Metal bars ride in a truck's cradles on soft pads. This part is the pad's upper layer, which the bars touch.

- It is bonded to a steel plate of 180 x 130 mm with corners of radius 6.
- Two M6 countersunk screws hold that plate, 55 mm each side of the middle. Their heads, 13.4 mm across, are flush with it and must be reachable with the pad in place. The bars must never touch them.
- In half of the pads a sensor 18 mm across comes up through the middle and ends 1 mm above the plate.
- Set down unevenly, a bundle may put 10.8 kN on one pad.
- The bundle must not slide lengthwise in braking at 0.11 g on a 3 % ramp.
- The bars carry cutting oil.
- 48 a year.

Bars wet with cutting oil call for NBR, which stands oil. Braking and ramp together ask for a friction of about 0.14. Dry rubber gives far more, but a film of oil can bring it down to about 0.1, so the grip is not yet sure. Before the truck carries oily bars, a full bundle of them, 10.8 kN, must stay put on the pads under a lengthwise pull of 1.5 kN. If it slides, bundles have to be strapped to the cradles for every trip.

The layer is 6 mm thick. That keeps the bars 6 mm above the screw heads and 5 mm above the sensor. Spread over the pad, 10.8 kN gives about 0.5 MPa. Round bars press harder along their lines of contact, so wear has to be watched.

Two 16 mm holes leave about 1 mm round each screw head, so the pad can be unscrewed without peeling off the rubber. A 20 mm hole clears the sensor. The outline repeats the plate's, so the whole face is bonded.

It is laser-cut from sheet. For 48 a year a mould would not pay, and a flat pad needs none.

The part in CadQuery (millimetres):

```python
"""Liner."""

import cadquery as cq

SWITCH_D = 18
LINER = (180, 130, 12)
LINER_SCREWS = (-55, 55)
LINER_PLATE, LINER_WELL = 6, 16  # the rubber is bonded to a plate, and its screws lie 6 under the bars

pad = (
    cq.Workplane("XY")
    .box(LINER[0], LINER[1], LINER[2] - LINER_PLATE)
    .edges("|Z")
    .fillet(6)
    .faces(">Z")
    .workplane(origin=(0, 0, 0))
    .pushPoints([(x, 0) for x in LINER_SCREWS])
    .hole(LINER_WELL)
    .faces(">Z")
    .workplane(origin=(0, 0, 0))
    .hole(SWITCH_D + 2)
)

result = pad
```
